- Joins a sheet-steel lid to a drip tray and stops the lid when it is open.
- Datum: hinge axis, lid shut; x toward the lid's centre, z up.
- Tray: two knuckles, outer faces 20 mm apart, on an M5 x 35 bolt with a lock nut 6.2 mm high.
- Lid: 170 mm across, centre at x = 101 mm, about 0.3 kg. Its flat top is at z = 10.5 mm and starts at x = 36 mm; nearer the hinge it slopes down to its edge at x = 16 mm. Two 4 mm rivets at x = 41 and 56 mm.
- Stop: two pads on the tray, 15 mm wide overall. With the lid turned up 88° they face the bracket 10.5 mm from the hinge axis, down to 11 mm below it.
- Knocks from cans; oil, under a roof.
- 8,000 a year.

One strip of 3 mm S355 can be hinge, arm and stop. It is pierced, trimmed, bent and cut off in a progressive die, then zinc plated.

It is a channel with its web on top, 27 mm wide outside and 21 mm inside, so each cheek clears its knuckle by 0.5 mm. The bolt passes through 5.2 mm holes in the cheeks. These end at x = 10 mm, short of the lid's edge.

The web's underside is at z = 10.5 mm, level with the lid's flat top. From there a tongue 16 mm wide runs out to x = 65 mm and takes both rivets.

Behind the hinge the web continues as a tail 21 mm long. When the lid is up, the tail's inner face lies flat on the tray's pads and reaches 10 mm past their lower edge, so a knock is spread over a face and not an edge. The inside bend radius is 2.5 mm.

The model, in OpenSCAD:

```openscad
// Hinge bracket. The hinge is at the origin.

$fn = 96;

RIM_TOP = 44;
HINGE_Z = 49;
HINGE_HOLE = 5.2;
LID_H = 15;
LID_GAP = 0.5;
BRACKET_T = 3;
BRACKET_R = 2.5;
BRACKET_W = 27;
BRACKET_TAIL = 21;
BRACKET_NOSE = 10;
TONGUE_W = 16;
TONGUE_L = 65;
TONGUE_R = 3;
RIVET_X = [41, 56];
RIVET_HOLE = 4.1;
WEB_Z = RIM_TOP + LID_GAP + LID_H - HINGE_Z;  // from the hinge to the bracket's web

// x, z and corner radius
CHEEK = [[-BRACKET_TAIL, WEB_Z - 5.5, 1], [-2, -8, 7], [BRACKET_NOSE, -5.5, 7]];

t = BRACKET_T;
top = WEB_Z + BRACKET_T;
eps = 0.01;

function unit(v) = v / norm(v);

// Centre of the arc with radius r that rounds corner p between a and b
function arc_center(a, p, b, r) =
    let (u = unit(a - p), v = unit(b - p))
    p + (u + v) * r / abs(cross(u, v));

// Side outline, with its corners rounded
module side_outline() {
    points = [
        [-BRACKET_TAIL, top],
        for (p = CHEEK) [p[0], p[1]],
        [BRACKET_NOSE, top]
    ];
    hull() {
        translate([-BRACKET_TAIL, WEB_Z])
            square([BRACKET_TAIL + BRACKET_NOSE, t]);
        for (i = [0 : len(CHEEK) - 1])
            translate(arc_center(points[i], points[i + 1], points[i + 2], CHEEK[i][2]))
                circle(r = CHEEK[i][2]);
    }
}

// Bar along the bracket, with its upper edges rounded
module round_top_bar(width, height, r) {
    translate([-BRACKET_TAIL - eps, 0, 0])
        rotate([90, 0, 90])
            linear_extrude(BRACKET_TAIL + BRACKET_NOSE + 2 * eps)
                hull() {
                    translate([-width / 2, -10])
                        square([width, 1]);
                    for (side = [-1, 1])
                        translate([side * (width / 2 - r), height - r])
                            circle(r = r);
                }
}

module bracket() {
    intersection() {
        rotate([90, 0, 0])
            linear_extrude(BRACKET_W, center = true)
                side_outline();
        round_top_bar(BRACKET_W, top, BRACKET_R + t);
    }
}

// Space between the cheeks, under the web
module channel() {
    round_top_bar(BRACKET_W - 2 * t, WEB_Z, BRACKET_R);
}

module tongue() {
    translate([0, 0, WEB_Z])
        linear_extrude(t)
            hull() {
                translate([BRACKET_NOSE - eps, -TONGUE_W / 2])
                    square([1, TONGUE_W]);
                for (side = [-1, 1])
                    translate([TONGUE_L - TONGUE_R, side * (TONGUE_W / 2 - TONGUE_R)])
                        circle(r = TONGUE_R);
            }
}

module hinge_hole() {
    rotate([90, 0, 0])
        cylinder(d = HINGE_HOLE, h = 2 * BRACKET_W, center = true);
}

module rivet_holes() {
    for (x = RIVET_X)
        translate([x, 0, 0])
            cylinder(d = RIVET_HOLE, h = top + 1);
}

difference() {
    union() {
        difference() {
            bracket();
            channel();
        }
        tongue();
    }
    hinge_hole();
    rivet_holes();
}
```
